The outer wing of a drone tapers, and its 0.8 mm polycarbonate skins need support against wrinkling all the way to the tip rib. This part gives it along a line 260 mm behind the straight leading edge, from 677 to 1,521 mm off the aircraft's centreline. The inner faces of the skins are 33 mm apart at the inboard end and 20 mm apart at the outboard end. A 3 mm support stands 33 mm ahead, and from 880 to 1,382 mm out the aileron's hinge spar begins 19 mm behind. Ribs 3 mm thick cross at 678.6, 878, 1,141.5, 1,383.7 and 1,520 mm, slotted from above to mid-height. Warm skins are pressed with up to about 4 MPa. Each aircraft takes two, 80 a year.

At 844 mm long and never more than 33 mm tall, this is a strip that follows a taper. Laser-cut 3 mm birch plywood makes it in one piece, with both edges cut to the skins.

Ahead of it 30 mm of skin is left free, which buckles at about 3.6 × 2,300 × (0.8 / 30)² = 5.9 MPa. That is above the 4 MPa expected.

The rails along the skins stay 3 mm high from end to end, so the windows between them shrink with the taper. There are 17, with posts between them that are 4 mm wide, or wider where a rib crosses, and no post is much more than 50 mm from the next. That keeps the slender rails from bowing between posts.

Five slots, 3.2 mm wide and open downward, halve the web into the ribs. The first and last come at its very ends, where only the upper half of the strip laps over the rib.

The part in CadQuery (millimetres):

```python
"""Sixth outer web, laid flat: X runs outboard from the aircraft's centreline, and Y runs up from the wing's chord plane."""

import math
import cadquery as cq

SKIN = 0.8
PLY, THICK_PLY = 3, 6
GLUE = 0.1
TRAIL_T = 2.2
WEB_Y, WEB_RAIL, WEB_POST, WEB_PITCH = 260, 3, 4, 52
BOOM_X = 654
PYLON_W = 46
FRAME_X = (-52, 18)

# The wing: NACA four-digit sections; it tapers from the kink.
WING_TIP, WING_KINK = 1600, BOOM_X + PYLON_W / 2
WING_TRAIL = (396, 330)
WING_THICK, WING_CAMBER = 0.125, 0.04

AILERON_SPAN = (880, 1382)
AILERON_HORN = 242  # along the hinge to the pushrod

AILERON_RIB_X = (AILERON_SPAN[0] - 0.5 - PLY / 2, AILERON_SPAN[0] + AILERON_HORN + FRAME_X[1] + PLY / 2, AILERON_SPAN[1] + 0.2 + PLY / 2)
TIP_RIB_X = 1520
WEB_X = (WING_KINK + GLUE, TIP_RIB_X + PLY / 2)
RIB_X = (WEB_X[0] + PLY / 2, *AILERON_RIB_X, TIP_RIB_X)


def height(x, y, side):
    """Height of the wing's upper (1) or lower (-1) face over the chord plane."""
    f = max(x - WING_KINK, 0) / (WING_TIP - WING_KINK)
    chord = WING_TRAIL[0] + f * (WING_TRAIL[1] - WING_TRAIL[0])
    s = y / chord
    half = 5 * WING_THICK * (0.2969 * math.sqrt(s) - 0.126 * s - 0.3516 * s**2 + 0.2843 * s**3 - 0.1036 * s**4)
    mean = WING_CAMBER * ((0.8 * s - s * s) / 0.16 if s < 0.4 else (0.2 + 0.8 * s - s * s) / 0.36)
    return (mean + side * half) * chord + side * s * TRAIL_T / 2


def web_middle(x):
    """The height at which a web and a rib are halved into each other."""
    return (height(x, WEB_Y, 1) + height(x, WEB_Y, -1)) / 2


def web_edge(x, side):
    return side * (min(side * height(x, WEB_Y + way * PLY / 2, side) for way in (1, -1)) - SKIN - GLUE)


def patch(xs, ys):
    """A block between the limits given, through the sheet."""
    return (
        cq.Workplane("XY")
        .center(sum(xs) / 2, sum(ys) / 2)
        .rect(xs[1] - xs[0], ys[1] - ys[0])
        .extrude(PLY, both=True)
    )


# A ladder that stands between the skins and is halved into the ribs.
x0, x1 = WEB_X
xs = [x0 + (x1 - x0) * k / 6 for k in range(7)]
outline = [(x, web_edge(x, -1)) for x in xs] + [(x, web_edge(x, 1)) for x in xs[::-1]]
web = cq.Workplane("XY").polyline(outline).close().extrude(PLY / 2, both=True)

for x in RIB_X:
    web = web.cut(patch((x - PLY / 2 - GLUE, x + PLY / 2 + GLUE), (-60, web_middle(x) + GLUE)))

for a, b in zip(RIB_X, RIB_X[1:]):
    count = round((b - a) / WEB_PITCH)
    pitch = (b - a - 2 * WEB_POST) / count
    for k in range(count):
        start = a + WEB_POST + pitch * k
        ends = (start + WEB_POST / 2, start + pitch - WEB_POST / 2)
        low = max(web_edge(x, -1) for x in ends) + WEB_RAIL
        high = min(web_edge(x, 1) for x in ends) - WEB_RAIL
        if high - low > PLY:
            window = patch(ends, (low, high)).edges("|Z").fillet(min(3, 0.4 * (high - low)))
            web = web.cut(window)

result = web
```
